On top of a robot's forearm sits a small plate that holds the gripper's signal socket. Take the middle of its seat as datum, x along the forearm toward the elbow. The seat is a recess 57 × 43 mm, with 5.5 mm corners. The forearm's top falls away to both sides by its casting draft, so the recess is 3.9 deep along its middle and 3.5 at its long sides. The window in it runs from −19 to 18 in x and ±13 across. M3 threads are at (±23, ±16). A 1 mm gasket, pressed to 0.8, goes underneath. The socket has a 12 mm thread, a 17 mm hexagon above and a 15 mm nut below, which must pass the window. Four M4 screw plugs, 4 mm long, also go in at (2.5, ±7) and (13.5, ±7). Users push and pull the plug by hand. Splashes reach it. 300 a year.

The socket's nut settles the layout. It is 17.3 mm across its corners, so with the 12.2 mm hole at x = −10 it reaches −18.7 and just clears the window's end at −19. The hexagon above then leaves room for the four M4 threads.

The plate is 4 mm thick 6061. That gives an M4 thread 5.7 turns, the full length of the plugs, and is stiff against a hand pulling at the connector. It is laser cut to 56 × 42 mm with 5 mm corners, which leaves 0.5 mm all round in the recess. The M4 holes are then drilled and tapped. Plain 3.4 mm holes take the four fixing screws. On its gasket the plate stands 0.9 mm above the forearm along its middle, and 1.3 mm at its long sides. Paint protects it from splashes.

CAD program (CadQuery, mm):

```python
"""Outlet plate. x counts from the wrist's axis, so the middle of the seat, the brief's datum, lies at x = 177; z = 0 is the plate's underside."""

import cadquery as cq

CLEARANCE = {3: 3.4, 4: 4.5, 5: 5.5, 6: 6.6, 8: 9, 10: 11, 12: 13.5}


def grid(half_u, half_v, centre=(0, 0)):
    return [(centre[0] + a * half_u, centre[1] + b * half_v) for a, b in ((1, 1), (-1, 1), (-1, -1), (1, -1))]


OUTLET_X = 177
OUTLET_T = 4
OUTLET_SCREWS = grid(23, 16, (OUTLET_X, 0))
USER_SOCKET_X, BLANKS = OUTLET_X - 10, grid(5.5, 7, (OUTLET_X + 8, 0))

piece = (
    cq.Workplane("XY")
    .center(OUTLET_X, 0)
    .rect(56, 42)
    .extrude(OUTLET_T)
    .edges("|Z")
    .fillet(5)
)

piece = (
    piece.faces(">Z")
    .workplane(origin=(0, 0, OUTLET_T))
    .pushPoints(OUTLET_SCREWS)
    .hole(CLEARANCE[3])
    .pushPoints([(USER_SOCKET_X, 0)])
    .hole(12.2)
    .pushPoints(BLANKS)
    .hole(4)
)

result = piece
```
